In a tape feeder, a sprung lever presses a free-running roller onto the tape. This part carries the roller, and the operator also pulls on it to open the feeder.
- Datum: the lever's left face, x = 0, to the right.
- Lever: 7.94 thick, reamed hole 6.00. The part must sit in it without play or turning, and the lever is pushed on from the left.
- Spacer: x = 8 to 24, bore 6.2.
- Roller: x = 24 to 56, bore 6.2, turns on the part.
- Collar: x = 56.2 to 64, bore 6.1, held by an M3 set screw.
- Left of the lever two fingers need at least 35 mm to pull on.
- Roller force: 12.3 N from the spring × 39 / 24.5 = 20 N.
- Finger force with the feeder fully open: 36 N × 39 / 28 = 50 N.
- Bare hands, lint.
- One per machine, 300 machines a year.

Roller axle and finger rod can be one straight pin, 104 mm long, pressed through the lever. It starts as 6.35 mm C45 bar, is sawn, chamfered at both ends, ground to two diameters and blackened.

The right 64 mm measure 6.03 mm. That is 0.03 mm over the lever's hole, enough to grip, while roller, spacer and collar still slide on. The left 40 mm are ground to 5.9 mm. So the lever slips along them freely and is pressed only over its own last 8 mm; at one diameter it would have to be forced along the whole rod.

The finger rod sees the highest load. With 50 N at its tip, 50 × 40 / 20.2 mm³ gives 99 MPa at the lever, well within C45. On the roller's side 20 N act 32 mm from the lever and bend the pin by less than 0.02 mm, so the roller stays level on the tape. The 0.5 mm chamfers lead the parts on and spare the fingers.

The part in CadQuery (millimetres):

```python
"""Pinch pin, along z to the right. z = 0 is the middle of the roller; the lever's left face, the brief's x = 0, is at z = -40."""

import cadquery as cq

LEVER_X = -36
PINCH_END = 24
PIN_SLIP = 5.9
PIN_PRESS = 6.03
FINGER_ROD_X = -80

lead = 0.5
step = LEVER_X - 4

# Steps along z, with a lead-in at both ends
result = (
    cq.Workplane("XY", origin=(0, 0, FINGER_ROD_X))
    .circle(PIN_SLIP / 2)
    .extrude(step - FINGER_ROD_X)
    .faces(">Z")
    .workplane()
    .circle(PIN_PRESS / 2)
    .extrude(PINCH_END - step)
    .faces("<Z or >Z")
    .edges()
    .chamfer(lead)
)
```
